- End plate on the left side of a drone's foam body, where the wing plugs on. It shows white, in full sun.
- Datum: leading edge of the root chord; mm aft, mm up.
- Covers a wing section of 286 chord, 12% thick, 3% camber.
- Two carbon spars pass through and are bonded to it: 20 diameter at (68, 7), 16 diameter at (177, 7).
- A D-shaped connector shell, 38.9 x 9.2, wide side down, passes at (109, 8.5). Its flange sits on the inner face with M3 screws 47.04 apart. The mating flange lies behind a 3 mm plate on the wing, and the flanges must stand 6 apart.
- A 6 mm latch pin enters at (151, 10). The latch's housing sits behind, with M3 screws 20 apart, fore and aft of the pin.
- Nothing may stand proud of the outer face.
- Lifting the aircraft by its wing pulls the latch outward against the rib with 80 N.
- 300 a year.

The connector settles the thickness: its flanges must stand 6 mm apart and the wing's plate takes 3 mm, so this rib is 3 mm too. I choose white ASA sheet, because it stands sunlight unpainted, and rout it to the wing's section; a laser would melt its edges and give off hydrogen cyanide.

The spar holes are 0.1 mm over the tubes, for a thin bond. The connector's opening is 0.3 mm larger all round than its shell. The latch pin gets a 6.8 mm hole, so that the spars align the wing and the pin only holds it on.

All four screws go in from the outer face. Their 90° countersinks are 6.8 mm wide and so 1.8 mm deep, which sinks the heads and leaves 1.2 mm of sheet under them. The tightest spots are beside the connector's opening: at the outer face its screws' countersinks come within 0.3 mm of it, and the holes below them within 2.1 mm. Two long slots, near the nose and near the tail, complete it.

The model, in build123d:

```python
"""Left body rib, lying flat: x is aft, y is up, and the outer face is at z = 3."""

import math
from collections import namedtuple
from build123d import *

Panel = namedtuple("Panel", "span nose chord thick camber hinge flap hinges horn horn_seat servo_z")
WING = Panel(span=(130, 1100), nose=(0, 0), chord=(286, 244), thick=0.12, camber=0.03,
             hinge=0.78, flap=(480, 980), hinges=(510, 735, 950), horn=690, horn_seat=12, servo_z=0)  # aileron
TRAILING_EDGE = 3  # blunt, for the foam to fill it
RIB = 3
GLUE = 0.1
SPAR_Z = 7  # the spars' axes, above the chord
Spar = namedtuple("Spar", "y d bore reach sleeve sleeve_end")
MAIN_SPAR, REAR_SPAR = Spar(68, 20, 18, 420, 22, 860), Spar(177, 16, 13, 400, 18, 500)
SPARS = (MAIN_SPAR, REAR_SPAR)
PLUG_AT = (109, 8.5)
PLUG_SCREWS = 47.04
PLUG_SHELL = (38.9, 9.2, 5.9)
PLUG_TAPER = 10
RIB_HOLE = 3.2
RIB_SINK = 6.8
LATCH_AT = (151, 10)
LATCH_PIN = 6
LATCH_SCREWS = 20


def outline(points, radius=0):
    """A flat face on XY through the points, with round corners."""
    turn = sum(a[0] * b[1] - a[1] * b[0] for a, b in zip(points, [*points[1:], points[0]]))
    face = Face(Wire.make_polygon([Vector(*p) for p in (points if turn > 0 else points[::-1])]))
    return face.fillet_2d(radius, face.vertices()) if radius else face


def symmetric(half):
    return [*half, *((-u, v) for u, v in half[::-1])]


def height(f, side, chord, thick, camber, edge=TRAILING_EDGE):
    """NACA four-digit section with a blunt trailing edge: z at the share f of the chord, above (1) or below (-1)."""
    half = 5 * thick * (0.2969 * math.sqrt(f) - 0.126 * f - 0.3516 * f**2 + 0.2843 * f**3 - 0.1036 * f**4)
    mean = camber * ((0.8 * f - f * f) / 0.16 if f < 0.4 else (0.2 + 0.8 * f - f * f) / 0.36)
    return chord * (mean + side * half) + side * f * edge / 2


def foil(chord, thick, camber, edge=TRAILING_EDGE, count=14):
    shares = [(k / count) ** 2 for k in range(count + 1)]
    return [(f * chord, height(f, side, chord, thick, camber, edge)) for side, run in ((1, shares[::-1]), (-1, shares[1:])) for f in run]


def spline(points):
    return Edge.make_spline(points, parameters=list(range(len(points))))


def foil_wire(points):
    return Wire([spline(points), Edge.make_line(points[-1], points[0])])


def plug_shell(grow=0):
    """The D of the plug's shell, or so much outside it."""
    w, h, lean = PLUG_SHELL[0] / 2 + grow, PLUG_SHELL[1] / 2 + grow, math.tan(math.radians(PLUG_TAPER))
    return outline(symmetric([(w + h * lean, -h), (w - h * lean, h)]), 2.5 + grow)


PLUG_HOLES = [(PLUG_AT[0] + s * PLUG_SCREWS / 2, PLUG_AT[1]) for s in (1, -1)]
LATCH_HOLES = [(LATCH_AT[0] + s * LATCH_SCREWS / 2, LATCH_AT[1]) for s in (1, -1)]
holes = [*((s.y, SPAR_Z, s.d + GLUE) for s in SPARS), (*LATCH_AT, LATCH_PIN + 0.8)]
screws = PLUG_HOLES + LATCH_HOLES

with BuildPart() as rib:
    with BuildSketch():
        add(Face(foil_wire([Vector(u, v) for u, v in foil(WING.chord[0], WING.thick, WING.camber)])))
        for y, z, d in holes:
            with Locations((y, z)):
                Circle(d / 2, mode=Mode.SUBTRACT)
        with Locations(PLUG_AT):
            add(plug_shell(0.3), mode=Mode.SUBTRACT)
        with Locations((34, 5)):
            SlotOverall(32, 14, rotation=7, mode=Mode.SUBTRACT)
        with Locations((212, 6)):
            SlotOverall(34, 8, rotation=-3, mode=Mode.SUBTRACT)
    extrude(amount=RIB)
    with Locations(*((*at, RIB) for at in screws)):
        CounterSinkHole(RIB_HOLE / 2, RIB_SINK / 2, counter_sink_angle=90)

result = rib.part
```
